This feeler warns a small indoor robot of walls ahead and to its left by closing an electrical contact, at a touch of 0.05 N or less. Its root goes up through a 1.4 mm hole in a 1.6 mm board, 1.9 mm left of the robot's centre line; from that hole on the underside, a plated 3.3 mm contact hole in the leaning side board lies 6.5 mm to the left, 0.4 mm forward and 2.2 mm down. Those places are taken along the board and square to it; it stands tilted 22 degrees, nose down, with the root's hole 9 mm above the floor. Measured level, the nose reaches 11 mm ahead of the root, nothing may stand more than 85 mm from the centre line, and 5,000 are needed a year.

The touch is so light that the feeler itself should be the switch. I use 0.3 mm spring steel wire, which bends far without taking a set, and plate it with brass so that it solders and makes contact.

One wire is folded into a W. Its two narrow loops reach 64.5 mm almost straight sideways and 61.5 mm swept 29 degrees forward. The forward tip leads the nose by 20 mm, and the side tip ends 77 mm from the centre line.

All four strands run together through the contact hole and bend up into the root. They fill a circle of 1.2 mm in the 1.4 mm hole.

The bundle is set toward the rear of the contact hole, about 0.3 mm from the rim, because an obstacle ahead pushes the tip back. I estimate that 0.015 N and 9 mm at the forward tip close the contact, which is to be tested. A wire former makes the bends without a dedicated tool.

CAD program (FreeCAD, mm):

```python
"""Left whisker.

The wire's origin is the root's hole on the board's underside: z is square to the board, the nose lies toward -y and left is +x.
The boards' own places are counted from a point on the centre line, 75.9 mm behind that hole.
"""

import math
import FreeCAD as App
import Part
from FreeCAD import Vector

LEFT = 1
BOARD = 1.6
REAR_HALF, REAR_Y = 23, -1.5
NOSE_HALF, NOSE_Y = 5.5, -78
LEAN = 30  # outward from the top board's normal
SEAM_Z = 0.4
WHISKER_HOLE_AT = (76.2, 3.5)
WHISKER_WIRE, WHISKER_BEND = 0.3, 1.2
WHISKER_ROOT = (1.9, -75.9)
WHISKER_RISE, WHISKER_STEM = 5, 10.5
WHISKER_SET, LOOP_SPLAY = 0.37, {"rear": 0, "front": 0.3}
STRAND_ASIDE, STRAND_ABOVE = 0.4, 0.2  # each loop has one strand on the rear side of the bundle
LOOPS = {"rear": (64.5, 7, 5.5), "front": (61.5, 29, 10.5)}  # length, sweep toward the nose, rise
LOOP_WIDTH, LOOP_BOW = 2.4, 400
WHISKER_FOLD = math.hypot(STRAND_ASIDE, STRAND_ABOVE)
PIN_PROUD = 0.8
Z = Vector(0, 0, 1)


def sin(degrees):
    return math.sin(math.radians(degrees))


def cos(degrees):
    return math.cos(math.radians(degrees))


def tan(degrees):
    return math.tan(math.radians(degrees))


TAPER = math.degrees(math.atan2(REAR_HALF - NOSE_HALF, REAR_Y - NOSE_Y))


def side_axes(hand):
    """Along the seam to the nose, down the side board, and out of its face."""
    along, across = Vector(-hand * sin(TAPER), -cos(TAPER), 0), Vector(hand * cos(TAPER), -sin(TAPER), 0)
    return along, across * sin(LEAN) - Z * cos(LEAN), across * cos(LEAN) + Z * sin(LEAN)


def on_side(hand, a, b, proud=0):
    """A point of a side board, proud of its inner face."""
    along, down, out = side_axes(hand)
    return Vector(hand * REAR_HALF, REAR_Y, SEAM_Z) + along * a + down * b + out * proud


def moves_through(corners):
    """Start, heading, first bending side and the wire former's moves for a line through (point, bend radius)."""
    points = [point for point, _ in corners]
    ways = [(b - a).normalize() for a, b in zip(points, points[1:])]
    moves, used, first, side = [], 0, None, None
    for k in range(1, len(points) - 1):
        before, after, radius = ways[k - 1], ways[k], corners[k][1]
        angle = math.degrees(before.getAngle(after))
        toward = (after - before * after.dot(before)).normalize()
        tangent = radius * tan(angle / 2)
        feed = (points[k] - points[k - 1]).Length - used - tangent
        turn = math.degrees(math.atan2(side.cross(toward).dot(before), side.dot(toward))) if first else 0
        if feed < 0.001:
            moves[-1] = ("BEND", moves[-1][1] + angle, radius)
        else:
            moves += [("FEED", feed), *[("TURN", turn)] * (abs(turn) > 0.001), ("BEND", angle, radius)]
        first, side, used = first or toward, toward * cos(angle) - before * sin(angle), tangent
    return points[0], ways[0], first, moves + [("FEED", (points[-1] - points[-2]).Length - used)]


def bent_wire(diameter, start, heading, toward, moves):
    profile = Part.Wire(Part.makeCircle(diameter / 2, start, heading))
    edges = []
    at = start
    for word, amount, *radius in moves:
        if word == "FEED":
            end = at + heading * amount
            edges.append(Part.LineSegment(at, end).toShape())
            at = end
        elif word == "TURN":
            toward = toward * cos(amount) + heading.cross(toward) * sin(amount)
        else:
            arc = [at + (heading * sin(t) + toward * (1 - cos(t))) * radius[0] for t in (0, amount / 2, amount)]
            edges.append(Part.Arc(*arc).toShape())
            at, heading, toward = arc[2], heading * cos(amount) + toward * sin(amount), toward * cos(amount) - heading * sin(amount)
    return Part.Wire(edges).makePipeShell([profile], True, False)


def whisker_stem(hand):
    """The knee under the root, from the root's hole, and the way from there through the contact hole."""
    reach = on_side(hand, WHISKER_HOLE_AT[0] - WHISKER_SET, WHISKER_HOLE_AT[1], BOARD / 2) - Vector(hand * WHISKER_ROOT[0], WHISKER_ROOT[1], 0)
    knee = Z * (reach.z - math.hypot(reach.x, reach.y) * tan(WHISKER_RISE))
    return knee, (reach - knee).normalize()


def whisker_wire(hand):
    """One wire folded into a W: two loops, whose four strands bend up together into the top board."""
    knee, stem = whisker_stem(hand)
    back = Z.cross(stem).normalize() * hand
    up = stem.cross(back) * hand
    outward = back.cross(Z) * hand
    forks = {name: knee + stem * WHISKER_STEM + back * splay for name, splay in LOOP_SPLAY.items()}
    top = Z * (BOARD + PIN_PROUD - WHISKER_WIRE / 2)

    def strand(fork, aside, above):
        mitre = outward * above + Z * (above * (1 / cos(WHISKER_RISE) + tan(WHISKER_RISE)))
        return [(top + back * aside + outward * above, WHISKER_FOLD), (knee + back * aside + mitre, WHISKER_BEND - above), (fork + back * aside + up * above, 4 * WHISKER_BEND)]

    def loop(fork, name):
        length, sweep_angle, rise = LOOPS[name]
        way = Vector(hand * cos(sweep_angle) * cos(rise), -sin(sweep_angle) * cos(rise), sin(rise))
        wide = back + up
        wide = (wide - way * wide.dot(way)).normalize()
        half = 0.6 * LOOP_WIDTH
        middle, apex = fork + way * (length / 2), fork + way * (length + WHISKER_FOLD * length / 2 / (half - WHISKER_FOLD))
        return [(middle - wide * half, LOOP_BOW), (apex, WHISKER_FOLD), (middle + wide * half, LOOP_BOW)]

    corners = []
    for name, above in (("rear", -STRAND_ABOVE), ("front", STRAND_ABOVE)):
        corners += strand(forks[name], -STRAND_ASIDE, above) + loop(forks[name], name) + strand(forks[name], STRAND_ASIDE, above)[::-1]
    return moves_through(corners)


result = bent_wire(WHISKER_WIRE, *whisker_wire(LEFT))
Part.show(result)
```
